Between a reel's side and its crank arm sits a turning collar. It holds the arm off, covers the reel's boss and passes on the clamp of 3.7 kN. Measure from the arm's seat towards the reel.

- Arm root: 15.6 mm across. A steel washer, 11 mm across with a 6.7 mm hole, fills 0 to 0.5. Collar and arm must not touch.
- Stud: 6.45 mm shank, free to turn. A wire ring round it, 6.8 mm outside, sits at 7 and must stop the collar.
- Sleeve: 10.03 mm outside, 6.9 mm inside, from 7 to 19.7, with 0.2 mm chamfers on both edges at 7. The collar must hold it for good.
- Reel: side face at 16.2, with a boss 16 mm across and 1 mm high. Free circle 22 mm across.

Splash gets in and must get out again. Salt water. Plan for 30,000 a year.

The clamp runs through a solid web from 0.5 to 7 mm. Its smallest loaded face, under the sleeve, sees 3700 / 31 mm² = 119 MPa, against 276 MPa for aluminium 6061-T6. I turn it from bar and anodise it against salt.

The web's 6.5 mm bore lets the stud turn but stops the 6.8 mm ring. A recess 0.3 mm deep takes the washer and leaves a 0.2 mm seam to the arm. On the other side a 10 mm socket, 3.8 mm deep with a lead-in, grips the sleeve by 0.03 mm. Socket and bore are cut in one chucking so that they line up.

The outside flares from 15.8 mm to a 20 mm rim, which ends 0.3 mm short of the reel's side. The 17 mm mouth clears the boss by 0.5 mm all round.

Water leaves through two 1.5 mm drains at the floor of the hollow. Each opens in a shallow lengthwise flute up to 2 mm wide, and at least 0.8 mm of wall remains behind it.

CAD program (FreeCAD, mm):

```python
"""Collar."""

import math

import FreeCAD as App
import Part
from FreeCAD import Vector

BORE_D = 6.5                        # reamed in arm and collar
THRUST_WASHER = (6.7, 11, 0.5)
SEAM, COLLAR_H, RIM_D = 0.2, 15.9, 20
COLLAR_SIDE = [(7.9, SEAM), (8.6, 11), (8.5, 12), (9.3, 12.8), (9.8, 14.5), (RIM_D / 2, 14.7), (RIM_D / 2, COLLAR_H)]
MOUTH_D, MOUTH_Z = 17, 14.5         # clears the reel's bearing boss
HOLLOW_D, HOLLOW_Z = 14, 10.8
WEB_Z, RECESS_D = 7, 11.5
FLUTES = 2
FLUTE_D = 2
FLUTE_PATH, FLUTE_BEND = [(11.6, 15), (8.9, 11.5), (9.1, 2)], 3
DRAIN_D, DRAIN_Z, DRAIN_END = 1.5, 10.3, 5.8
SLEEVE_D = 10
LEAD = 0.2                          # lead-in of fitted ends and bores
COLLAR_BORE = [(MOUTH_D / 2, COLLAR_H), (MOUTH_D / 2, MOUTH_Z), (HOLLOW_D / 2, MOUTH_Z - (MOUTH_D - HOLLOW_D) / 2),
               (HOLLOW_D / 2, HOLLOW_Z), (SLEEVE_D / 2 + LEAD, HOLLOW_Z), (SLEEVE_D / 2, HOLLOW_Z - 2 * LEAD), (SLEEVE_D / 2, WEB_Z)]

floor = THRUST_WASHER[2]

# The centre line of the front flute.
top, corner, bottom = [Vector(0, -r, z) for r, z in FLUTE_PATH]
up = (top - corner).normalize()
down = (bottom - corner).normalize()
half = up.getAngle(down) / 2
setback = FLUTE_BEND / math.tan(half)
bend_start = corner + up * setback
bend_mid = corner + (up + down).normalize() * (FLUTE_BEND / math.sin(half) - FLUTE_BEND)
bend_end = corner + down * setback
path = Part.Wire([
    Part.LineSegment(top, bend_start).toShape(),
    Part.Arc(bend_start, bend_mid, bend_end).toShape(),
    Part.LineSegment(bend_end, bottom).toShape(),
])

section = Part.Wire(Part.Circle(top, corner - top, FLUTE_D / 2).toShape())
flute = path.makePipeShell([section], True, False)
drain = Part.makeCylinder(DRAIN_D / 2, RIM_D / 2, Vector(0, -DRAIN_END, DRAIN_Z), Vector(0, -1, 0))
flute = flute.fuse(drain)

profile = [*COLLAR_SIDE, *COLLAR_BORE, (BORE_D / 2, WEB_Z), (BORE_D / 2, floor),
           (RECESS_D / 2, floor), (RECESS_D / 2, SEAM)]
outline = Part.makePolygon([Vector(r, 0, z) for r, z in [*profile, profile[0]]])
collar = Part.Face(outline).revolve(Vector(0, 0, 0), Vector(0, 0, 1), 360)
for i in range(FLUTES):
    collar = collar.cut(flute.rotated(Vector(0, 0, 0), Vector(0, 0, 1), i * 360 / FLUTES))

result = collar.removeSplitter()
Part.show(result)
```
